Job: the roof half of the last section in a five-part crane boom. The lower half, 92 mm wide outside and of 4.76 mm plate, joins it along h = -173, from s = -20 forward; behind that the roof half stands alone.

Positions are from the boom's pivot with the boom run in, s forward and h up. The roof's outer face lies at h = -116. The section reaches from s = -140 to 2360.

Run out, the tail pushes up against the next section with 30 kN, through two slides on the roof's corners. Each is held by three M10 screws at s = -103, -81 and -59, y = ±20.7. A sideways guide screw, M24, passes each web at s = -72, h = -151. A chain pulls forward on the roof at s = 10 with about 8 kN. The box as a whole bends with 15 kN m. It works outdoors. 150 a year.

To match the lower half I fold a channel from the same 4.76 mm S355, 92 mm wide and 57 deep, after laser cutting it flat. Equal plate on both sides gives a plain butt seam.

The 30 kN at the tail decides the corners. With an outer radius of 13.8 mm the slides can wrap them, so the force runs down into the webs and the thin roof does not have to bend. The roof's six slide holes are 10.5 mm, close round their M10 screws, so that a slide cannot shift as the boom runs in and out.

Each web has a 25 mm hole for the guide screw. That is clearance only: 4.76 mm is too thin for a thread under side load, so the thread belongs in a boss welded inside.

The webs' lower corners are cut off at the tail, over 45 mm of length. Ahead of the chain's pull the roof has no holes.

CAD program (build123d, mm):

```python
"""Fourth upper half."""

import math
from build123d import *

T5 = 4.76
CLEAR = {3: 3.4, 4: 4.5, 5: 5.5, 6: 6.6, 8: 9, 10: 11, 12: 13.5, 16: 17.5}
TAILS, FLOORS, MOUTHS = (-510, -500, -390, -250, -140), (-400, -380, -230, -70, 90), (1760, 1940, 2110, 2250, 2360)  # where roof and floor begin, and the roof ends
LIPS = (1830, *MOUTHS[1:])  # where the floor ends
TAIL_CUT = 45
WIDTHS = [180 - 22 * k for k in range(5)]
TOPS = [-40 - 19 * k for k in range(5)]
BOTTOMS = [-306 + 19 * k for k in range(5)]
MIDDLES = [(a + b) / 2 for a, b in zip(TOPS, BOTTOMS)]
BOOM_BEND, BOOM_GAP = 9, TOPS[0] - TOPS[1] - T5
SHOES = {"Load shoe": (108, 45, 30, (-22, 0, 22)), "Top shoe": (72, 34, 25, (-24, 24)), "Bottom shoe": (72, 34, 25, (-24, 24))}
SHOE_FOOT = 13.7
SHOE_LEG = 4.7
SHOE_END = 5
SNUG = 10.5
GUIDE_SCREW = (24, 1.5, 35, 42)
TAIL_GUIDES = [(tail + 68, -151) for tail in TAILS]
STRAND = 31.8
OUT_STRANDS = {1: 3, 2: 2, 3: 1}
PULLEY_R = 42
PULLEYS = {k: (s, TOPS[k] - T5 - BOOM_GAP / 2 + PULLEY_R) for k, s in enumerate((1820, 1995, 2170), 1)}
ROOF_CLAMPS = [(760, 52), (1500, 52)]
CLIP_REACH = 22


def bearing(a, b):
    return math.degrees(math.atan2(b[1] - a[1], b[0] - a[0]))


def outline(corners, plane=Plane.XY):
    """A polygon; a third number rounds that corner."""
    if sum(a[0] * b[1] - a[1] * b[0] for a, b in zip(corners, corners[1:] + corners[:1])) < 0:
        corners = corners[::-1]
    with BuildSketch(plane) as sketch:
        Polygon(*[c[:2] for c in corners], align=None)
        for corner in corners:
            if len(corner) > 2:
                fillet(sketch.vertices().sort_by_distance((*corner[:2], 0))[0], corner[2])
    return sketch.sketch


def oblong(x0, x1, y0, y1, r=0, plane=Plane.XY):
    return outline([(x, y, r) if r else (x, y) for x, y in ((x0, y0), (x1, y0), (x1, y1), (x0, y1))], plane)


def folded(path, t, r, plane):
    """The section of a folded sheet: path is one face, and the metal lies to its left."""
    ways = [math.radians(bearing(a, b)) for a, b in zip(path, path[1:])]
    near, far = [], []
    for point, before, after in zip(path, ways[:1] + ways, ways + ways[-1:]):
        turn = (after - before + math.pi) % math.tau - math.pi
        reach, way = t / math.cos(turn / 2), before + turn / 2 + math.pi / 2
        radii = ((r + t,), (r,)) if turn > 0 else ((r,), (r + t,)) if turn < 0 else ((), ())
        near.append((*point, *radii[0]))
        far.append((point[0] + reach * math.cos(way), point[1] + reach * math.sin(way), *radii[1]))
    return outline(near + far[::-1], plane)


def bores(d, points, plane=Plane.XY, depth=None):
    """Holes square to the plane: right through, or so deep into what lies under it."""
    with Locations(*[plane.location * Pos(*p) for p in points]):
        if depth:
            Cylinder(d / 2, depth, align=(Align.CENTER, Align.CENTER, Align.MAX), mode=Mode.SUBTRACT)
        else:
            Hole(d / 2)


def cut(sketch, reach=400):
    extrude(sketch, reach, both=True, mode=Mode.SUBTRACT)


def shoe_pairs(k, end):
    """A section's corner shoes, inside its mouth or outside its tail: piece, middle, outer corner, and which way is out."""
    y = WIDTHS[k] / 2 + (SHOE_LEG if end == "tail" else -T5)
    half = {piece: SHOE_END + sizes[0] / 2 for piece, sizes in SHOES.items()}
    if end == "mouth":
        return [("Top shoe", MOUTHS[k] - half["Top shoe"], y, TOPS[k] - T5, 1), ("Load shoe", LIPS[k] - half["Load shoe"], y, BOTTOMS[k] + T5, -1)]
    return [("Load shoe", TAILS[k] + half["Load shoe"], y, TOPS[k] + SHOE_FOOT, 1), ("Bottom shoe", FLOORS[k] + 95 + half["Bottom shoe"], y, BOTTOMS[k] - SHOE_FOOT, -1)]


def shoe_spots(piece, s, y):
    return [(s + along, side * (y - SHOES[piece][2])) for side in (-1, 1) for along in SHOES[piece][3]]


def shoe_holes(k, way):
    for end in ["tail"] * (k > 0) + ["mouth"] * (k < 4):
        for piece, s, y, _, out in shoe_pairs(k, end):
            if out == way:
                bores({"Load shoe": SNUG, "Top shoe": CLEAR[4], "Bottom shoe": 5}[piece], shoe_spots(piece, s, y))


def pulley_slot(s, count, h):
    y = count * STRAND / 2 + 1
    cut(oblong(s - PULLEY_R, s + PULLEY_R, -y, y, 3, Plane.XY.offset(h)), 10)


k = 4

with BuildPart() as part:
    y, tail, top, middle = WIDTHS[k] / 2, TAILS[k], TOPS[k], MIDDLES[k]
    extrude(folded([(y, middle), (y, top), (-y, top), (-y, middle)], T5, BOOM_BEND, Plane.YZ.offset(tail)), MOUTHS[k] - tail)
    cut(outline([(tail - 1, top + 0.4 * (middle - top)), (tail + TAIL_CUT, middle - 1), (tail - 1, middle - 1)], Plane.XZ))
    shoe_holes(k, 1)
    if k in PULLEYS:
        pulley_slot(PULLEYS[k][0], OUT_STRANDS[k], top)
    if k == 0:
        bores(5, [(s, y - CLIP_REACH) for s, y in ROOF_CLAMPS])
    else:
        bores(GUIDE_SCREW[0] + 1, [TAIL_GUIDES[k]], Plane.XZ)

result = part.part
```
